- Covers the steel bow of a U-lock so that it does not scratch bicycle frames or doors.
- The bow is 9.525 mm round bar: two straight legs at x ±30, joined by a half circle of 30 mm radius centred at y 142. Both legs' tips are at y -7.6.
- The left leg plugs into a 10 mm hole whose rim is at y 25.5.
- The right leg plugs into a boss with its rim at y 11.8. There, a counterbore 11.4 mm wide and 2 mm deep can hide the cover's end.
- The cover must not keep either leg from going fully home.
- It must not slide along the bar in use.
- Sun, rain and frost; 200,000 a year, for a cheap product.

An extruded tube of soft PVC is the simple answer: one constant section, cut to length and pushed over the finished bow while warm. It is meant to stay stretched and grip without glue. Soft PVC tube is extruded to about ±0.15 mm, so with a bore only 0.08 mm smaller than the bar, many skins would be loose and slide. The free tube therefore has a 9.1 mm bore and a 0.77 mm wall: even the widest bore is stretched by 0.27 mm, and on the bar the outside comes to 11 mm. The model shows the free tube's section, 10.64 mm outside, laid along the bow.

The outside is 11 mm on the bar, which gives a wall of 0.74 mm there and leaves 0.2 mm all round in the counterbore.

The two ends differ. On the left the skin stops at y 25.9, 0.4 mm short of the rim, so it does not hold the leg out. On the right it ends at y 10.8, half way down the counterbore: the cut edge is hidden, and 1 mm remains below it for cutting error. The tube is put on too long and ring-cut when cold, measured from the tips of the legs: 33.5 mm on the left, 18.4 mm on the right.

The model, in OpenSCAD:

```openscad
// Skin. Soft extruded sleeve, stretched over the bar.

$fn = 192;

LENGTH = 190;
LEG_X = 30;  // half the leg centres, and the radius of the bow
SKIN_D = 11;
SKIN_GAP = 0.4;  // the gap is at the collar
ROD_D = 9.525;  // 3/8 inch bar
PAD_D = 25;
COLLAR_TOP = 25.5;
BOSS_TOP = 11.8;
SKIN_ROOM = 2;  // the skin ends half way down this counterbore of the boss
GRIP = 0.425;
WALL = 0.77;  // of the free tube, bore 9.1; stretched over the bar, it comes to SKIN_D outside
BOW_Y = LENGTH - PAD_D / 2 - SKIN_D / 2 - LEG_X;
SKIN_ENDS = [COLLAR_TOP + SKIN_GAP, BOSS_TOP - SKIN_ROOM / 2];

eps = 0.01;

module leg(r, x, y) {
    translate([x, y, 0])
        rotate([-90, 0, 0])
            cylinder(r = r, h = BOW_Y - y + eps);
}

module u_rod(r, left_y, right_y) {
    leg(r, -LEG_X, left_y);
    translate([0, BOW_Y, 0])
        rotate_extrude(angle = 180)
            translate([LEG_X, 0])
                circle(r = r);
    leg(r, LEG_X, right_y);
}

module skin() {
    difference() {
        u_rod((ROD_D - GRIP) / 2 + WALL, SKIN_ENDS[0], SKIN_ENDS[1]);
        u_rod((ROD_D - GRIP) / 2, SKIN_ENDS[0] - eps, SKIN_ENDS[1] - eps);
    }
}

skin();
```
